We need the long side member of a workshop trolley, 320 kg with its machine. Measure along it from its front end.

- Three cross members, 80 mm wide and 40 mm high, butt against its inner side, centred at 40, 1,145 and 1,385 mm. Each has two M8 threads in its end, 26 mm deep and 40 mm apart.
- Two uprights, 80 mm across the member and 40 mm along it, stand on top at 1,065 and 1,465 mm, each with two M8 threads 40 mm apart.
- Castors with 11 mm M8 stems sit below at 32 and 1,415 mm, 20 mm inboard of the middle.
- Corner brackets take M8 screws on the inner side at 138 and 355 mm.

The castors' tops are 160 mm above the floor and the uprights' feet 200 mm. The load enters at the first two cross members, and each castor may carry 800 N. Make 100 a year.

The 40 mm between castors and uprights, and the screws in pairs 40 mm apart, suit a slotted 40 x 80 aluminium profile laid flat. It is sawn to 1,485 mm, which ends flush with the front cross member and the rear upright. Castors and brackets hold on nuts in the slots and need no holes.

Each cross member gets two holes through the 80 mm width. Their screw heads sit 13 mm deep, out of the way of shins and straps, and an M8 x 90 then enters the cross member by 23 mm. Plain 9 mm holes through the 40 mm height take the uprights' screws.

The rail bends most at the second cross member: 800 N × 270 mm = 216 N m. The screw holes there run at mid-height, where the bending stress is low.

CAD program (CadQuery, mm):

```python
"""Outer rail, drawn standing on its front end at z = 0; x is its 80 mm width, with the outer side at x = 40, and y its height.
TROLLEY_FRONT, TROLLEY_REAR, CROSS_Y and UPRIGHT_Y count rearward from a point 465 mm behind the front end."""

import cadquery as cq

TROLLEY_FRONT, TROLLEY_REAR = -465, 1020
CROSS_Y = (-425, 680, 920)
UPRIGHT_Y = (600, 1000)
RAIL_SINK = 13
CLEARANCE = {8: 9}
CAP_HEAD = {8: 13}


def mirrored(half):
    """The points of an outline that is symmetric about x = 0."""
    return [*half, *((-x, y) for x, y in reversed(half))]


SLOT = [(4.1, 20), (4.1, 16), (11, 16), (11, 12.7), (5.3, 7)]  # half of a slot in the face y = 20
VOID = [(7, -18), (7, -11.3), (13, -5.3), (13, 5.3), (7, 11.3), (7, 18)]  # half of the middle void


def pairs(centres, start):
    return [c + d - start for c in centres for d in (-20, 20)]


start = TROLLEY_FRONT
length = TROLLEY_REAR - start

# Slotted profile of two 40 mm cells, along z from 0; its core holes take M8.
rail = cq.Workplane("XY").rect(80, 40).extrude(length).edges("|Z").chamfer(1.5)

slot = cq.Workplane("XY").polyline(mirrored(SLOT)).close().extrude(length)
for x, angle in ((20, 0), (-20, 0), (-20, 90), (-20, 180), (20, 180), (20, 270)):
    rail = rail.cut(slot.rotate((0, 0, 0), (0, 0, 1), angle).translate((x, 0, 0)))

voids = (
    cq.Workplane("XY")
    .polyline(mirrored(VOID)).close()
    .rarray(71, 31, 2, 2).rect(5, 5)
    .pushPoints([(-20, 0), (20, 0)]).circle(3.375)
    .extrude(length)
)
rail = rail.cut(voids)

# The heads lie in the drill's cone, on the slot's floor.
sides = [(0, z) for z in pairs(CROSS_Y, start)]
head_depth = RAIL_SINK - 0.3
rail = (
    rail.copyWorkplane(cq.Workplane("YZ", origin=(40, 0, 0)))
    .pushPoints(sides)
    .hole(CAP_HEAD[8] + 1, head_depth)
    .copyWorkplane(cq.Workplane("YZ", origin=(40 - head_depth, 0, 0)))
    .pushPoints(sides)
    .cskHole(CLEARANCE[8], CAP_HEAD[8] + 1, 118)
)

tops = [(x, y - start) for y in UPRIGHT_Y for x in (-20, 20)]
rail = (
    rail.copyWorkplane(cq.Workplane("XZ", origin=(0, -20, 0)))
    .pushPoints(tops)
    .hole(CLEARANCE[8])
)

result = rail
```
